A bench shaker's motor stands upright above a flat base plate, and its shaft sets the centre of the tray's orbit. Design what holds it. Heights are from the base's top, x and y from the motor axis.

- Motor: 84 mm round. The front of its ears is at height 49, with four 5.5 mm holes on a 98 mm circle at 45°. The shell reaches 25 mm above that face, the tail 46 mm below. Its cable leaves toward -y, 16 mm below the face.
- Base: 4.5 mm holes at (±60, ±36), screws from below.
- Speed sensor: its ears seat at y = -54, with M3 fixings at x = ±9, height 84.4. Its body, 6 wide and 13 high, points from there to the shaft.
- Load: 2.3 kg, with the tray's weight on the shaft, plus 5 N and 0.9 N m rotating at 1,200 rpm. The shaft may not wander.
- Air must reach the motor.
- 2,000 a year.

The shaft has to stay put, so the motor bolts straight to metal, without rubber. I fold a hat from 2 mm steel DC01, laser cut and braked: 51 mm high, 100 mm over the legs, 134 mm over the feet. The ears pull up against the underside of its top, at height 49, and the tail hangs 3 mm clear of the base.

An 85 mm hole passes the 84 mm shell and leaves 6.5 mm of web at front and back. The open front lets the cable out, and a 64 x 20 mm window in each leg lets air in. The feet have 5.4 mm holes for clinch nuts, so the base screws need no spanner inside.

The sensor could have its own post, but a 30 mm wide mast folded up from the front edge keeps it in one piece with the motor's seat. A notch 7 mm wide and 14 mm deep passes the sensor's body.

The model, in build123d:

```python
"""Motor bracket."""

from build123d import *

DOWN = (Align.CENTER, Align.CENTER, Align.MAX)
QUARTERS = [(-1, -1), (1, -1), (1, 1), (-1, 1)]
CLEAR = {3: 3.4, 4: 4.5}  # screw holes
CLINCH = {4: (5.4, 7.9), 5: (6.4, 8.7)}  # clinch nuts: shank, body
SHEET = 1.2
BOTTOM_Z = 11
PLATE = 3
MOTOR_D = 84
MOTOR_Z = 60
MOTOR_PCD = 98
BRACKET_T, BRACKET_W, BRACKET_D, BRACKET_SPAN = 2, 100, 98, 134
BRACKET_H = MOTOR_Z + BRACKET_T - BOTTOM_Z  # the motor hangs by its ears, and only its front shell passes the hole
BRACKET_SCREWS = [(60 * i, 36 * j) for i, j in QUARTERS]
LEG_WINDOW, MAST_Y, MAST_W, MAST_TOP, MAST_NOTCH, SENSOR_SCREW_X = (64, 20), -52, 30, 102, (7, 14), 9
HUB_Z = 102
DISC_Z = HUB_Z - 2 * PLATE - SHEET
SENSOR_Z = DISC_Z + SHEET / 2


def bent_section(points, t, radius=None):
    """Sheet along a middle line, bent at an inside radius: one thickness, if none is given."""
    with BuildSketch() as section:
        with BuildLine():
            FilletPolyline(*points, radius=(radius or t) + t / 2)
        trace(line_width=t)
    return section.sketch


t, leg, top = BRACKET_T, (BRACKET_W - BRACKET_T) / 2, BRACKET_H - BRACKET_T / 2
hat = bent_section([(-BRACKET_SPAN / 2, t / 2), (-leg, t / 2), (-leg, top), (leg, top), (leg, t / 2), (BRACKET_SPAN / 2, t / 2)], t)
mast = bent_section([(-BRACKET_D / 2, top), (MAST_Y - t / 2, top), (MAST_Y - t / 2, MAST_TOP - BOTTOM_Z)], t)
with BuildPart() as bracket:
    for plane, section, width in ((Plane.XZ, hat, BRACKET_D), (Plane.YZ, mast, MAST_W)):
        with BuildSketch(plane):
            add(section)
        extrude(amount=width / 2, both=True)
    with BuildSketch():
        Circle(MOTOR_D / 2 + 0.5)
        with PolarLocations(MOTOR_PCD / 2, 4, 45):
            Circle(CLEAR[4] / 2)
        with Locations(*BRACKET_SCREWS):
            Circle(CLINCH[4][0] / 2)
    extrude(amount=BRACKET_H, mode=Mode.SUBTRACT)
    with BuildSketch(Plane.YZ), Locations((0, BRACKET_H / 2)):
        RectangleRounded(*LEG_WINDOW, 5)
    extrude(amount=BRACKET_W, both=True, mode=Mode.SUBTRACT)
    with Locations(*[(s * SENSOR_SCREW_X, MAST_Y, SENSOR_Z - BOTTOM_Z) for s in (-1, 1)]):
        Cylinder(3 / 2, 4 * t, rotation=(90, 0, 0), mode=Mode.SUBTRACT)  # for M3 clinch studs
    with Locations((0, MAST_Y, MAST_TOP - BOTTOM_Z)):
        Box(MAST_NOTCH[0], 4 * t, MAST_NOTCH[1], align=DOWN, mode=Mode.SUBTRACT)

result = bracket.part
```
